A radio-controlled carrier pushes snow at walking pace. This part is the face that the snow meets.

- The tracks behind it are 920 mm wide over all, and the cleared strip must cover them. The gate is 1,050 mm wide.
- A straight wear strip, 42 x 5 mm, is welded to the front along the lower edge and must project below this part.
- A straight 20 x 20 mm tube is welded behind the top edge. A second tube, 30 x 20 mm, lies behind the wear strip's upper seam.
- Six upright ribs support the back at 29, 220 and 307 mm each side of the middle. They are cut to suit this part's back.
- The snow should roll forward, not climb over. Some 300 mm of face is enough.
- Push: 1,640 N rearward, anywhere along the strip.
- Yearly need: 300.

To turn the snow forward the face is curved: 3 mm S235, laser cut and rolled to a 320 mm radius over 43 degrees. That arc is 240 mm long.

Straight parts do not sit well on a curve, so both edges run out flat. The upper flat of 32 takes the 20 mm tube. The lower flat of 26 takes the wear strip, which then projects 16 below the sheet, so the strip wears and the blade does not.

The width is 946, or 13 beyond each track, and well inside the gate. The upper corners are rounded at 30.

The sheet alone could not take 1,640 N at a corner, 166 outside the last rib. It acts as the skin of a frame made by the tubes and ribs, and the corner load has to be tested on the welded blade.

CAD program (build123d, mm):

```python
"""Blade. About the deepest line of its face."""

from math import cos, radians, sin
from build123d import *

BLADE_W = 946
BLADE_T = 3
BLADE_R = 320
BLADE_UP, BLADE_DOWN, BLADE_LIP, BLADE_TAIL, BLADE_CORNER = 14, 29, 32, 26, 30


def polar(r, angle, about=(0, 0)):
    return about[0] + r * cos(radians(angle)), about[1] + r * sin(radians(angle))


BLADE_BACK = BLADE_R + BLADE_T

def at(r, angle, on=0):
    return polar(on, angle + 90, polar(r, angle, (-BLADE_R, 0)))

with BuildPart() as blade:
    with BuildSketch(Plane.YZ):
        with BuildLine():
            for r in (BLADE_R, BLADE_BACK):
                ThreePointArc(at(r, -BLADE_DOWN), at(r, 0), at(r, BLADE_UP))
            for angle, on in ((BLADE_UP, BLADE_LIP), (-BLADE_DOWN, -BLADE_TAIL)):
                Polyline(at(BLADE_R, angle), at(BLADE_R, angle, on), at(BLADE_BACK, angle, on), at(BLADE_BACK, angle))
        make_face()
    extrude(amount=BLADE_W / 2, both=True)
    fillet(blade.edges().filter_by(lambda e: abs(e.length - BLADE_T) < 0.01).group_by(Axis.Z)[-1], BLADE_CORNER)

result = blade.part
```
